Behind the ring magnet of a small sputtering cathode sits a part that closes the magnet's field at the back, leads it into the magnet's bore and holds the cathode cup on its stud; 200 are needed a year. Measured from the floor of the cup's 30.2 mm pocket, a fixed M5 stud stands 5.1 mm out on the axis, the target foil lies at 7.6 mm, and the samarium-cobalt ring, 30 mm outside, 10 mm bore and 5 mm thick, must fit in between and stay put when the foil is off. Two 5 mm ceramic pins come through the floor 11.5 mm from the axis and rest on the part, air must reach two 1.5 mm vents in the floor 14.25 mm from the axis, tools can enter only through the pocket's open mouth, and the surroundings change between room air and a vacuum of about 7 Pa.

One part has to be yoke, nut and magnet holder, so it must be magnetic. I turn it from mild steel, which also holds the magnet by attraction alone, and nickel plate it against rust.

The disc is 2.5 mm thick. With the 5 mm magnet that makes 7.5 mm and leaves 0.1 mm behind the foil. A 3 mm hub enters the magnet's bore. It carries the field to the middle and lengthens the M5 thread to 5.5 mm, so the stud's full 5.1 mm is used; the disc alone would give three turns.

The hub is 9.6 mm across, clear of the 10 mm bore, so the cup centres the magnet. The disc is 29.6 mm across with 0.4 mm chamfers, which leaves air a way round its edge to the vents. A hub made as an 8 mm hexagon would still enter the magnet's bore, but would lose a third of the steel that carries the field, so it stays round and two 2.5 mm holes, 20 mm apart, take a pin spanner.

CAD program (FreeCAD, mm):

```python
"""Pole piece. The magnet lies against z = 0, the pocket's floor is z = 2.5, and the hub points down, towards the foil."""

import FreeCAD as App
import Part
from FreeCAD import Vector

SIDES = (-1, 1)
STUD_D = 5
MAGNET_D = 30
MAGNET_BORE = 10
POLE_T, POLE_HUB = 2.5, 3
SPANNER_HOLES, SPANNER_PIN = [(0, s * 10) for s in SIDES], 2.5


def hole(x, y, d):
    """A drill that goes right through the pole piece."""
    return Part.makeCylinder(d / 2, POLE_T + POLE_HUB + 2, Vector(x, y, -POLE_HUB - 1))


# Yoke behind the magnet, and the nut that holds the cup; two holes take a pin spanner
pole = Part.makeCylinder(MAGNET_D / 2 - 0.2, POLE_T)
pole = pole.makeChamfer(0.4, [e for e in pole.Edges if isinstance(e.Curve, Part.Circle)])

hub = Part.makeCylinder(MAGNET_BORE / 2 - 0.2, POLE_HUB, Vector(0, 0, -POLE_HUB))
hub = hub.makeChamfer(0.4, [e for e in hub.Edges if abs(e.CenterOfMass.z + POLE_HUB) < 0.01])

pole = pole.fuse(hub).removeSplitter()
pole = pole.cut(hole(0, 0, STUD_D))
for x, y in SPANNER_HOLES:
    pole = pole.cut(hole(x, y, SPANNER_PIN))

result = pole
Part.show(result)
```
